The piston of a short-stroke air cylinder, 4 to 8 bar, in a gripper that runs millions of cycles without cushions. Make 800 a year. Datum: the flat roof of the bore, on its axis, depths downward in mm.
- Bore: 40, hard-anodised aluminium. Stroke 12.15, from the roof to a rim 38 outside and 32.8 inside at depth 26.65.
- Rod: 9.97 diameter, enters from above to depth 3 through a 10.2 hole, with an M5 thread for a countersunk screw from below.
- Spring: 31.5 outside, 25.5 inside, swelling by 0.4. Lower seat at depth 42.7; it must be 38.7 long with the piston up.
- Bought rings: X-ring 34.59x2.62, split guide ring 4 wide and 1.5 thick, ring magnet 39x35x2.5 read through the wall.
- Stop blows are estimated at 2.4 kN.

With the stops 26.65 apart and 12.15 of stroke, the piston is 14.5 high. It is turned from 6061-T6 bar, which keeps it light at the uncushioned stops and does not shield the magnet, and is then hard anodised.

The body is 39.6, so only the X-ring and guide ring touch the bore. The X-ring's groove is 35.4 across its floor and squeezes the ring by about 12%. The magnet sits on a 34.9 step at the top, and being a ring it works at any angle.

A 16 mm boss, 0.5 high, meets the roof and keeps the blow off the magnet. On about 113 mm² of contact, 2.4 kN is 21 MPa. The spring's length puts its seat 4 mm down, which sets the crown's thickness. The pocket is 32.8 wide, so the coils can swell. A central hub takes the rod screw and meets the crown in a 1 mm radius, since each stroke bends it there.

The part in CadQuery (millimetres):

```python
"""Piston. Origin: the middle of the stop boss, on top."""

import cadquery as cq

M5 = (5, 0.8)
EDGE = 0.3
SINK = 2.24  # ISO 10642 head, per mm of thread
ROD_SEAT_D = 10
BORE_D = 40
PISTON_D, PISTON_H, BOSS_D, BOSS_H, ROD_SEAT_L = 39.6, 14.5, 16, 0.5, 3
CROWN_T, HUB_D, HUB_L, HUB_ROOT_R = 4, 16, 9, 1
MAGNET_T = 2.5
MAGNET_SEAT_D = 34.9
PISTON_SEAL_AT, PISTON_GROOVE_W, PISTON_GROOVE_D = 6, 3, 35.4
BAND_AT, BAND_GROOVE_W, BAND_GROOVE_D = 11.1, 4.2, 36.9
SPRING_POCKET_D = 32.8
M5_CLEAR_D = 5.5


def make_ring(outer, inner, height):
    return cq.Workplane("XY").circle(outer / 2).circle(inner / 2).extrude(height)


piston = (
    cq.Workplane("XY", origin=(0, 0, -PISTON_H))
    .circle(PISTON_D / 2)
    .extrude(PISTON_H - BOSS_H - MAGNET_T)
    .edges("%CIRCLE")
    .chamfer(EDGE)
    .faces(">Z")
    .workplane()
    .circle(MAGNET_SEAT_D / 2)
    .extrude(MAGNET_T)
    .faces(">Z")
    .edges()
    .chamfer(EDGE)
)

for at, width, d in ((PISTON_SEAL_AT, PISTON_GROOVE_W, PISTON_GROOVE_D), (BAND_AT, BAND_GROOVE_W, BAND_GROOVE_D)):
    piston = piston.cut(make_ring(BORE_D, d, width).translate((0, 0, -at - width / 2)))

# spring pocket
piston = (
    piston.faces("<Z")
    .workplane()
    .circle(SPRING_POCKET_D / 2)
    .cutBlind(-(PISTON_H - CROWN_T))
    .faces("<Z")
    .edges(cq.selectors.RadiusNthSelector(0))
    .chamfer(EDGE)
)

# hub and stop boss
hub_root = cq.selectors.BoxSelector(
    (-HUB_D, -HUB_D, -CROWN_T - 0.01),
    (HUB_D, HUB_D, -CROWN_T + 0.01),
    boundingbox=True,
)
piston = (
    piston.union(cq.Workplane("XY").circle(HUB_D / 2).extrude(-HUB_L))
    .edges(hub_root)
    .edges(cq.selectors.RadiusNthSelector(0))
    .fillet(HUB_ROOT_R)
)

# rod seat, and the screw's hole from below
piston = (
    piston.faces(">Z")
    .workplane()
    .hole(ROD_SEAT_D, ROD_SEAT_L)
    .faces(">Z")
    .edges(cq.selectors.RadiusNthSelector(0))
    .chamfer(EDGE)
    .copyWorkplane(cq.Workplane(cq.Plane((0, 0, -HUB_L), (1, 0, 0), (0, 0, -1))))
    .pushPoints([(0, 0)])
    .cskHole(M5_CLEAR_D, SINK * M5[0], 90)
)

result = piston
```
